With this handle an operator in gloves turns and tilts a crane-hung glass lifter indoors; 300 are made a year. From the hub's axis and the frame's front face, it is carried by four 18 mm steel posts at 339 mm to each side and 245 mm above and below, their ends 32.5 mm in front of the frame, and it must pass round equipment boxes that reach 330 mm to each side within 90 mm of hub height, 168 mm to each side down to 355 mm below, and 160 mm to each side from 210 to 380 mm above, the last with a cover drawn off forward. A fixed bar is passed 90 mm in front of the frame as it turns, the whole must go through a 900 mm door, and a pull of 500 N may come at the lowest point.

One bent tube gives a grip on both sides and below without joints. I use 25 x 2 mm S235 tube, which fills a gloved hand and welds easily to the posts.

It has six bends in one plane, all of 100 mm radius, so one bending tool makes the whole part. The sides swing out round the boxes to about 397 mm, or 794 mm over all. The foot runs 425 mm below the hub, 57 mm clear of the lower box, and gives the longest lever for tilting. The top is left open, so the upper box's cover comes off freely.

The tube's front lies 57.5 mm before the frame, 32.5 mm from the fixed bar. That clears the bar but not a hand, which needs 100 mm: one that still grips the tube as it passes the bar is crushed. The handle cannot give the missing 67.5 mm, as its middle would then lie behind the face that its posts stand on. Nor can any other tube before the frame, since the bar leaves only 90 mm there. The cure lies outside this brief: the bar would have to stand 67.5 mm further forward, 157.5 mm before the frame, on longer brackets. I advise that, and put the choice to the lead engineer. While the bar stays at 90 mm the trap stays too, and only the operator's care keeps a hand out of it. For that I ask the bar's designer for a hand-crush warning, 45 mm wide, on the bar's front and both sides from 360 to 480 mm above the hub, where the tube passes. The manual's line is: "Before a hand reaches the bar, move it to a new grip, and keep hold with the other." A 500 N pull at the foot, taken as a beam between the lower posts, gives 500 x 677 / 4 = 85 N m, or 110 MPa, about half the yield.

Beside the side boxes the gap narrows to 26 mm, which is tight for thick gloves.

The model, in build123d:

```python
"""Handle. The origin is on the hub's axis, 45 mm before the frame's front face; y is up and z points away from the frame."""

from math import cos, radians, sin, tan
from build123d import *

FRAME_HALF = 200
ARM_ANGLE, SOCKET_ROOT_Z = 30, 165
HANDLE_D = 25
HANDLE_WALL = 2
HANDLE_R = 100
POST_S = 160
HANDLE_TIP_Z, HANDLE_SHOULDER_Z, HANDLE_HIP_Z, HANDLE_FOOT_Z = 348, 155, -212, -425
HANDLE_TOP_LEAN, HANDLE_FOOT_LEAN = 28, 33


def polar(radius, angle):
    return Vector(radius * cos(radians(angle)), radius * sin(radians(angle)))


POST = Vector(FRAME_HALF, SOCKET_ROOT_Z) + polar(POST_S, ARM_ANGLE)
HANDLE_HALF = [Vector(POST.X - (z - POST.Y) * tan(radians(HANDLE_TOP_LEAN)), z) for z in (HANDLE_TIP_Z, HANDLE_SHOULDER_Z)]
HANDLE_HALF += [Vector(POST.X + (z + POST.Y) * tan(radians(HANDLE_FOOT_LEAN)), z) for z in (HANDLE_HIP_Z, HANDLE_FOOT_Z)]
HANDLE_CORNERS = HANDLE_HALF + [Vector(-p.X, p.Y) for p in reversed(HANDLE_HALF)]

with BuildPart() as part:
    with BuildLine() as path:
        FilletPolyline(*HANDLE_CORNERS, radius=HANDLE_R)
    with BuildSketch(Plane(HANDLE_CORNERS[0], z_dir=HANDLE_CORNERS[1] - HANDLE_CORNERS[0])):
        Circle(HANDLE_D / 2)
        Circle(HANDLE_D / 2 - HANDLE_WALL, mode=Mode.SUBTRACT)
    sweep(path=path.line)

result = part.part
```
